- Holds the top of a side-hung oven door: it reaches forward from the oven's head and carries the upper hinge pin.
- Datum: the hinge axis; x to the right, y to the rear.
- Pin: hangs below the plate from a 7 mm tenon and is welded in.
- Oven head: flat top starting at y 34, with three M5 threads in a plate beneath it at (-30.5, 58), (9.5, 58) and (-10.5, 45).
- Top cover: starts at y 76. Oven's side: x 20.5.
- Door: 41 mm wide at the hinge, centred on the axis, its top 2 mm below the plate, its front at y -19.
- Loads: 190 N sideways on the pin, 6 mm below the plate; 120 N upward when someone lifts the door.
- In full view at hand height, wiped daily. 2,000 a year.

It is seen, touched and welded, so it is stainless 304, laser-cut from 3 mm plate, tumbled, and polished after the pin is in.

The upward load governs. It bends the plate most at the front screw, 45 mm from the pin, where 58 mm of width remains beside the hole: 120 N x 45 mm / (58 x 3² / 6) = 62 MPa, under a third of yield. The sideways load adds little, because it acts only 6 mm below the plate.

The nose is a 19.5 mm radius about the axis. It reaches the door's front face and stays inside the oven's side. Behind it the plate widens to 64 mm, which takes in all three screws and stops 8 mm short of the top cover. Outer corners are rounded 4 to 12 mm for hands and cloths.

The screw holes are 5.5 mm, so the pin can be lined up with the door before tightening. The tenon's hole is 7.2.

CAD program (CadQuery, mm):

```python
"""Hinge plate. x runs from the oven's middle and y from its front face, so the hinge axis stands at (273.5, 21); z = 0 is the plate's underside."""

import cadquery as cq

PLATE = 3
GAP = 0.2
CLEAR5 = 5.5
HALF = 294
DOOR_Y = 2
DOOR_T = 38
HINGE_W = 41
PIVOT_X, PIVOT_Y = HALF - HINGE_W / 2, DOOR_Y + DOOR_T / 2
TENON_D = 7
HINGE_SCREWS = [(243, 79), (283, 79), (263, 66)]

nose = HINGE_W / 2 - 1
plate = (
    cq.Workplane("XY")
    .moveTo(PIVOT_X + nose, PIVOT_Y)
    .lineTo(PIVOT_X + nose, 89)
    .lineTo(229, 89)
    .lineTo(229, 60)
    .lineTo(PIVOT_X - nose, 52)
    .lineTo(PIVOT_X - nose, PIVOT_Y)
    .threePointArc((PIVOT_X, PIVOT_Y - nose), (PIVOT_X + nose, PIVOT_Y))
    .close()
    .extrude(PLATE)
)

# corner x, corner y, radius
for x, y, radius in [
    (PIVOT_X + nose, 89, 4),
    (229, 89, 12),
    (229, 60, 12),
    (PIVOT_X - nose, 52, 8),
]:
    corner = cq.selectors.NearestToPointSelector((x, y, PLATE / 2))
    plate = plate.edges("|Z").edges(corner).fillet(radius)

result = (
    plate.faces(">Z")
    .workplane(origin=(0, 0, 0))
    .pushPoints(HINGE_SCREWS)
    .hole(CLEAR5)
    .faces(">Z")
    .workplane(origin=(0, 0, 0))
    .pushPoints([(PIVOT_X, PIVOT_Y)])
    .hole(TENON_D + GAP)
)
```
